Design the holder for two floor sensors under the front of a tape-guided indoor robot, 150 a year. It fixes to the front of an upright steel wall with two tapped M4 holes, 68 mm above the floor and 26 mm either side of the centreline. The wall is flat up to 80 mm above the floor, then bends forward at an inner radius of 5 mm into a level plate with its underside at 85 mm. From that wall's face, a card reader (50 long, 80 wide) is centred 52.5 mm ahead and a magnetic tape sensor (24 long, 110 wide) 100.5 mm ahead; each is 20 mm high, weighs 90 g, takes M4 screws from above 30 mm either side of centre, and hangs with its underside 20 mm above the floor. The height must adjust by 1 mm down and at least 5 mm up, the tape sensor's lead leaves from the middle of its top, the reader's coil wants no metal over it, and no magnetic steel may come within 25 mm of the tape sensor.

Both sensors have their tops 40 above the floor, so one level shelf can carry them, with an upright leg against the wall: an L. Steel is ruled out by the tape sensor. Aluminium 5052-H32 is non-magnetic and bends without cracking at an inner radius of one thickness.

The sheet is 3 thick and 80 wide. Its weakest section is beside the reader's window, where 36 of the width is left. With the sensors shaken at 5 g it takes about 0.4 N m there, or 8 MPa.

A window of 50 x 44 keeps metal off the middle of the reader and leaves 18 of shelf on each side for its screws. A 10 mm hole passes the tape sensor's lead.

The wall screws go through upright slots, 12.5 x 4.5, centred 65 above the floor. With the screws at 68, they let the bracket drop by 1 and rise by 7, but the bend above the wall starts at 80 and stops its top edge sooner. An edge at 76 would rise by only 4, which is 1 short of the 5 asked for. So the top edge is at 74.5, which lets the bracket rise by 5.5 and leaves 3.25 of metal above the slots. Every opening is cut by laser in the flat, and one bend finishes the part.

CAD program (OpenSCAD, mm):

```openscad
// Sensor bracket. x points ahead from a zero 92.5 behind the wall's face; z is the height above the floor.

$fn = 96;
eps = 0.01;

SIDES = [1, -1];  // left, right
CLEAR_M4 = 4.5;
CASTER_X = 155;
BRIDGE_T = 5;
BRIDGE_WALL_X = -65;
SENSOR_Z = 20;
SENSOR_H = 20;
TAPE_X = 193;
READER_X = 145;
SENSOR_SCREW_Y = 30;
CABLE_HOLE = 10;
BRACKET_T = 3;
BRACKET_W = 80;
BRACKET_NOSE = 205;
BRACKET_TOP = 74.5;  // the top can rise 5.5 to the wall's bend, at 80
READER_WINDOW = [50, 44];
WINDOW_R = 5;
BRACKET_SCREW_Y = 26;
BRACKET_SLOT_Z = 65;
BRACKET_SLOT = 12.5;
BRACKET_X = CASTER_X + BRIDGE_WALL_X + BRIDGE_T / 2;
BRACKET_ROOF = SENSOR_Z + SENSOR_H;

function arc(centre, r, from, to, steps = $fn / 4) =
    [for (i = [0:steps]) let (a = from + (to - from) * i / steps) centre + r * [cos(a), sin(a)]];

// The section of the sheet, bent at an inner radius of one thickness.
module bent(thickness) {
    centre = [BRACKET_X + 2 * thickness, BRACKET_ROOF + 2 * thickness];
    polygon(concat(
        [[BRACKET_X, BRACKET_TOP]],
        arc(centre, 2 * thickness, 180, 270),
        [[BRACKET_NOSE, BRACKET_ROOF], [BRACKET_NOSE, BRACKET_ROOF + thickness]],
        arc(centre, thickness, 270, 180),
        [[BRACKET_X + thickness, BRACKET_TOP]]
    ));
}

// For the sensors' screws and the tape sensor's lead, and a window that keeps the metal off the reader's coil.
module shelf_holes() {
    for (x = [TAPE_X, READER_X], side = SIDES)
        translate([x, side * SENSOR_SCREW_Y])
            circle(d = CLEAR_M4);
    translate([TAPE_X, 0])
        circle(d = CABLE_HOLE);
    translate([READER_X, 0])
        offset(r = WINDOW_R)
            square(READER_WINDOW - 2 * [WINDOW_R, WINDOW_R], center = true);
}

module height_slots() {
    for (side = SIDES)
        translate([side * BRACKET_SCREW_Y, 0])
            hull()
                for (end = [1, -1])
                    translate([0, end * (BRACKET_SLOT - CLEAR_M4) / 2])
                        circle(d = CLEAR_M4);
}

difference() {
    rotate([90, 0, 0])
        linear_extrude(BRACKET_W, center = true)
            bent(BRACKET_T);
    translate([0, 0, BRACKET_ROOF - eps])
        linear_extrude(BRACKET_T + 2 * eps)
            shelf_holes();
    translate([BRACKET_X - eps, 0, BRACKET_SLOT_Z])
        rotate([90, 0, 90])
            linear_extrude(BRACKET_T + 2 * eps)
                height_slots();
}
```
